A card-sized remote control for a toy is closed on top by this piece, which frames the keys and holds the key mat and circuit board down. With the middle of the case as datum, x toward the infrared end and z up from the table, the case's opening is 83.2 × 40.2 mm with 5.6 mm corners and its rim is at z 9; the mat's top is at z 7.8, and its 7.6 mm round keys stand 10.4 mm apart from x 32 backward, seven each at y ±12 and five at y 0. Mat and board have holes of at least 4.4 mm at x 26.8 and −4.4, y ±6, where 2 mm tapping screws come up through tubes on the case's floor, which end at z 3.3, and reach z 7.3; yearly need is 200,000.

The space between mat and rim leaves 1.2 mm, and a flat ABS plate of that thickness fills it flush. It is 83 × 40 mm, with 0.1 mm of play all round.

Nineteen holes of 8 mm clear the keys by 0.2 mm, enough for them not to stick. The bars between neighbouring holes are still 2.4 mm wide.

Screws from above would spoil the face. Four posts, 4 mm thick, instead reach down through mat and board to z 3.3 and take the screws from below, with 4 mm of thread each. They stand midway between four keys, where there is most room, and they also locate the mat and the board. Tightening them seats the posts on the case's tubes just as the plate meets the mat, so near the posts mat and board can't rise, though nothing squeezes them.

Behind the rear posts, 37 mm of the plate is out of the screws' reach: with the posts alone, 1 N at its end lifts it by over 1 mm, and the mat's rear keys are no longer held down. So ABS cement bonds both long edges of the plate, from x −26 to −36, to the side walls of the case, which is ABS too, once the screws are tight. Thickened with dissolved ABS, it fills the 0.1 mm of play. The plate's rear then spans 40 mm from bond to bond: for the same 1 N, the 7 mm strip behind the last keys, taken alone, rises by under 0.6 mm at its middle, and the whole plate by less. The rear edge stays dry: the coin cell's tray slides in through a slot in the end wall, 0.5 mm below the plate, and cement that ran down would lock it in. Once cemented, the plate doesn't come off again, so mat and board can't be repaired; the cell is still changed through its slot.

All of it draws in one direction, so a plain two-part mould makes it. The posts taper slightly for release.

The part in FreeCAD (millimetres):

```python
"""Remote face."""

import math
import FreeCAD as App
import Part
from FreeCAD import Vector

DRAFT, CORE_DRAFT = 0.7, 0.55  # on the posts; in their screw holes
GAP = 0.1
SMALL_BOSS_D = 4.2
SMALL_PILOT_D = 1.6
REMOTE, REMOTE_R, REMOTE_WALL = (86, 43, 9), 7, 1.4
KEY_D = 7.6
KEY_PITCH = (10.4, 12)
KEY_COLUMNS = (7, 5, 7)
KEY_FIRST = 32
REMOTE_FACE_T = 1.2
REMOTE_SCREWS = ((26.8, 6), (26.8, -6), (-4.4, 6), (-4.4, -6))
REMOTE_JOINT_Z = 3.3
REMOTE_INSIDE = (REMOTE[0] - 2 * REMOTE_WALL, REMOTE[1] - 2 * REMOTE_WALL)
KEYS = [(KEY_FIRST - row * KEY_PITCH[0], (1 - column) * KEY_PITCH[1]) for column, count in enumerate(KEY_COLUMNS) for row in range(count)]


def pin(at, d, length, draft):
    """A round feature, d across at its start, that widens by the draft on its way."""
    return Part.makeCone(d / 2, d / 2 + length * math.tan(math.radians(draft)), length, at)


def lead_in(at, d, size):
    """The chamfer at the mouth of a hole."""
    return pin(at - Vector(0, 0, 0.01), d + 2 * size, size + 0.1, -45)


def pilot(at, depth, d):
    """A cored hole that is d across a little way in."""
    return [pin(at, d + 0.06, depth, -CORE_DRAFT), lead_in(at, d + 0.06, 0.2)]


REMOTE_JOINTS = [Vector(x, y, REMOTE_JOINT_Z) for x, y in REMOTE_SCREWS]

underside = REMOTE[2] - REMOTE_FACE_T
length, width = REMOTE_INSIDE[0] - 2 * GAP, REMOTE_INSIDE[1] - 2 * GAP
# The posts leave its rear loose, so its long edges are cemented to the case from x -26 to -36
plate = Part.makeBox(length, width, REMOTE_FACE_T, Vector(-length / 2, -width / 2, underside))
corners = [e for e in plate.Edges if e.BoundBox.ZLength > REMOTE_FACE_T / 2]
plate = plate.makeFillet(REMOTE_R - REMOTE_WALL - GAP, corners)
plate = plate.cut([Part.makeCylinder(KEY_D / 2 + 0.2, REMOTE_FACE_T + 2, Vector(x, y, underside - 1)) for x, y in KEYS])
plate = plate.fuse([pin(at, SMALL_BOSS_D - 0.2, underside - at.z, DRAFT) for at in REMOTE_JOINTS]).removeSplitter()
for at in REMOTE_JOINTS:
    for tool in pilot(at, underside - at.z, SMALL_PILOT_D):
        plate = plate.cut(tool)

result = plate
Part.show(result)
```
